We need the lid of a food robot's electronics base, 3,000 a year. Drinks get spilt on it, and it's seen from all round.

x is from the centreline, y from the drive axle (rear positive), heights from the floor. The shells below end at 304.6; side covers stand 229.7 out there. It spans y -235 to 258, with its top at 328.

- Four steel posts with M4 threads end at 328, at (±140, -100) and (±140, 170).
- Four 8 mm hexagon posts pass through to a tray at 333, at (±188, -30) and (±188, 70). Rubber rings 6 thick, 14 inside, seal under the tray.
- Pillar posts 16 x 70, with a harness in front, rise from x = ±210, centred near y = 20. Hollow covers round them end 0.4 above the lid, from x = ±207 outward and y -185 to 94.
- A 2 mm sheet closes the underside ahead of y = -118, screwed at (±70, -212) and (±165, -198).

Spilt drinks and a visible curved edge call for one seamless piece, so I mould it in PC-ABS, 3 mm thick, with an 8 mm rounded top edge.

Water must not find the holes. The four screw seats are low domes, 2 above the surface. Each tray post passes through a collar 3 high and 14 across, which also centres the rubber ring. At the pillars the lid is notched from its edge, with extra room in front for the harness. Without a rim, a spill creeps through the 0.4 under the pillar covers and runs in at these notches. So a rim 3 high and 1.8 thick stands round the foot of each cover, and runs out over the lid's rounded edge at both ends. It's open outward, where the pillar slides in. It stands 1.5 clear of the cover, as lid and cover can each shift 0.5 on their screws. A drink that runs down a cover would be caught behind this rim and led in, so the gap between them is filled with alkoxy silicone, which spares PC-ABS, once the pillars stand and before the tray goes on. The silicone has to be cut before a pillar comes off.

At the domes the plastic is 2 thick with a 7 mm hole, for shoulder screws that tighten on the steel posts and leave the lid unclamped.

Ahead of y = -118, six ribs run fore and aft down to the closing sheet, which rests against them. They are 1.8 thick at the root, under two thirds of the wall, to limit sink marks. Four bosses take the sheet's screws. The gate is in the middle, hidden under the tray.

The part in build123d (millimetres):

```python
"""Top shell."""

from functools import cache
from math import acos, radians, sin, tan
from build123d import *

SIDES = (-1, 1)  # signs of x: left and right, seen from the front
WALL = 3  # all moulded shells
STEP_HOLE = 7
WELL_FLOOR = 2
SKIRT_Z, BELT_Z, BASE_TOP = 40, 305, 328
BASE_HALF, BASE_FRONT, BASE_REAR = 235, -259, 268
BASE_LEAN, SIDE_DRAFT = 1.25, 1
FRONT_CORNER, REAR_CORNER, END_BOW, END_RADIUS = 70, 100, 18, 1500
LID_SETBACK, LID_EDGE = 14, 8
ROOF_T, ROOF_END, LID_RIBS = 2, -118, (30, 110, 190)
ROOF_SCREWS = [(s * x, y) for s in SIDES for x, y in ((70, -212), (165, -198))]
LEVELS = 4
DECK_Z = 262
DECK_T = 6
UPRIGHT_X = 210
UPRIGHT_W = 70
UPRIGHT_Y, LEVEL_SHIFT = 20, 25  # its middle at the lowest tray, and how far it moves back with each level
TRAY_SCREW_X = 188
TRAY_SCREW_PITCH = 100
LID_POST_L = 60
COLLAR_D = 14
INNER_X, INNER_EDGE, COVER_FRONT, COVER_REAR = 207, 5, -185, 94  # pillar covers: inner face, its rounded edge, and the ends of the foot
LID_RIM_T, LID_RIM_GAP = 1.8, 1.5  # the gap is filled with silicone once the pillars stand
LID_SCREWS = [(s * 140, y) for s in SIDES for y in (-100, 170)]
DECK_TOP = DECK_Z + DECK_T
LEVEL_Y = [UPRIGHT_Y + k * LEVEL_SHIFT for k in range(LEVELS)]


def outline(corners):
    """A closed outline in XY through corners (x, y) or (x, y, radius)."""
    spots, path = [Vector(*c[:2]) for c in corners], []
    for k, corner in enumerate(corners):
        here, radius = spots[k], corner[2] if len(corner) > 2 else 0
        back, on = ((spots[i % len(spots)] - here).normalized() for i in (k - 1, k + 1))
        half = acos(back.dot(on)) / 2
        run = radius / tan(half)
        path.append((here + back * run, here + (back + on).normalized() * (radius / sin(half) - radius), here + on * run) if radius else (here,))
    edges = []
    for bend, following in zip(path, path[1:] + path[:1]):
        if len(bend) > 1:
            edges.append(Edge.make_three_point_arc(*bend))
        edges.append(Edge.make_line(bend[-1], following[0]))
    return Wire(edges)


def inset(corners, by, least=6):
    """The corners of an anticlockwise outline, moved inward."""
    spots, moved = [Vector(*c[:2]) for c in corners], []
    for k, (_, _, radius) in enumerate(corners):
        a, b = (spots[k] - spots[k - 1]).normalized(), (spots[(k + 1) % len(spots)] - spots[k]).normalized()
        spot = spots[k] + Vector(-a.Y - b.Y, a.X + b.X) * (by / (1 + a.dot(b)))
        moved.append((spot.X, spot.Y, radius and max(radius - by if a.cross(b).Z > 0 else radius + by, least)))
    return moved


def prism(plane, corners, start, end):
    """An outline on a plane, drawn out along the plane's normal."""
    return Solid.extrude(plane.offset(start) * Face(outline(corners)), plane.z_dir * (end - start))


def facing(at, way, across=None):
    """A place whose Z points the given way; its X lies level."""
    return Plane(at, x_dir=across or (Vector(0, 0, 1).cross(Vector(way)) if any(tuple(way)[:2]) else (1, 0, 0)), z_dir=way).location


def turned(profile):
    """A body of revolution about Z from corners (radius, z)."""
    return Solid.revolve(Plane.XZ * Face(outline(profile)), 360, Axis.Z)


def lean(z):
    """How far the base's walls have come in at this height."""
    return (z - SKIRT_Z) * tan(radians(BASE_LEAN))


def base_plan(z, wall=0.0, setback=0):
    """The base's outline at a height: bowed ends, round corners, sides drafted toward both ends."""
    narrow = BASE_HALF - (BASE_REAR - END_BOW) * tan(radians(SIDE_DRAFT))
    front = BASE_FRONT + setback
    right = [(narrow, front + END_BOW, FRONT_CORNER), (BASE_HALF, 0, 0), (narrow, BASE_REAR - END_BOW, REAR_CORNER)]
    corners = [(0, front, END_RADIUS), *right, (0, BASE_REAR, END_RADIUS), *[(-x, y, r) for x, y, r in right[::-1]]]
    return Pos(0, 0, z) * outline(inset(corners, lean(z) + wall))


@cache
def lid_body(wall=0.0):
    with BuildPart() as body:
        add(Solid.make_loft([base_plan(z, wall, LID_SETBACK) for z in (BELT_Z - wall, BASE_TOP - wall)], ruled=True))
        fillet(body.edges().group_by(Axis.Z)[-1], LID_EDGE - wall)
    return body.part.solid()


def boss(height, pilot):
    """A boss for a thread-forming screw, cored down to the wall: its end face on z = 0, its root toward -z."""
    return turned([(pilot / 2 + 0.4, 0), (pilot * 1.25, 0), (pilot * 1.25 + height * tan(radians(0.6)), -height), (pilot / 2 - height * tan(radians(0.5)), -height), (pilot / 2, -0.6)])


UP = (0, 0, 1)
DOWN = (0, 0, -1)


def lid_domes(wall=0.0):
    """Raised seats, which keep the top shell's screws above a spill."""
    top = DECK_TOP + LID_POST_L + WELL_FLOOR - wall
    return [Pos(x, y, top) * turned([(0, 0), (8 - wall, 0), (14 - wall, -4), (0, -4)]) for x, y in LID_SCREWS]


def lid_notches():
    """Ways for the uprights and their harnesses."""
    corners = [(-21, -UPRIGHT_W / 2 - 30, 3), (21, -UPRIGHT_W / 2 - 30, 3), (21, UPRIGHT_W / 2 + 6, 3), (-21, UPRIGHT_W / 2 + 6, 3)]
    notch = Solid.make_loft([Pos(0, 0, z) * outline(inset(corners, by, 2)) for z, by in ((BELT_Z - 1, 0), (BASE_TOP + 1, -0.6))], ruled=True)
    return [Pos(s * (UPRIGHT_X + 20), UPRIGHT_Y) * notch for s in SIDES]


def lid_rims():
    """Rims round the feet of the pillar covers, open outward: they keep a spill out of the notches."""
    corners = [(INNER_X, COVER_REAR, INNER_EDGE), (INNER_X, COVER_FRONT, INNER_EDGE), (300, COVER_FRONT, 0), (300, COVER_REAR, 0)]
    within = Solid.make_loft([base_plan(z, 1, LID_SETBACK) for z in (BELT_Z, BASE_TOP + 2 * WALL)], ruled=True)  # the ends stand on the lid's rounded edge

    def block(s, grow, draft):
        foot = [(s * x, y, r) for x, y, r in corners[::s]]
        return Solid.make_loft([Pos(0, 0, z) * outline(inset(foot, (z - BASE_TOP) * draft - grow)) for z in (BASE_TOP - 6, BASE_TOP + WALL)], ruled=True)

    return [within & (block(s, LID_RIM_GAP + LID_RIM_T, 0.02) - block(s, LID_RIM_GAP, -0.02)) for s in SIDES]


def drill(d, mouths, way, depth):
    """Holes in the piece that is being built."""
    add([Solid.make_cylinder(d / 2, depth, Plane(at, z_dir=way)) for at in mouths], mode=Mode.SUBTRACT)


TRAY_POSTS = [(s * TRAY_SCREW_X, LEVEL_Y[0] + v * TRAY_SCREW_PITCH / 2) for s in SIDES for v in SIDES]


def level(spots, z):
    return [(x, y, z) for x, y in spots]


STANDING = (Align.CENTER, Align.CENTER, Align.MIN)

seat = BELT_Z + ROOF_T
ribs = [Pos(s * x, 0) * prism(Plane.XZ, [(-0.7, seat), (0.7, seat), (0.95, BASE_TOP), (-0.95, BASE_TOP)], -ROOF_END, 260) for s in SIDES for x in LID_RIBS]
ramp = prism(Plane.YZ, [(ROOF_END - 9, seat - 1), (ROOF_END + 5, seat - 1), (ROOF_END + 5, BASE_TOP + 1), (ROOF_END - 1, BASE_TOP + 1)], -300, 300)
with BuildPart() as shell:
    add([lid_body(), *lid_domes(), *lid_rims()])
    add(lid_body(WALL) + lid_domes(WELL_FLOOR) - [rib - ramp for rib in ribs] - [facing(at, DOWN) * boss(20, 2.8) for at in level(ROOF_SCREWS, seat)], mode=Mode.SUBTRACT)
    add(lid_notches(), mode=Mode.SUBTRACT)
    drill(STEP_HOLE, level(LID_SCREWS, DECK_TOP + LID_POST_L), UP, WELL_FLOOR)
    with Locations((0, 0, BASE_TOP)):  # sprue stub
        Cone(2.2, 2, WALL, align=STANDING)
    with Locations(level(TRAY_POSTS, BASE_TOP)):  # collars
        Cone(COLLAR_D / 2, COLLAR_D / 2 - 0.2, WALL, align=STANDING)
        Cylinder(COLLAR_D / 2 - 1.7, 2 * WALL, mode=Mode.SUBTRACT)

result = shell.part
```
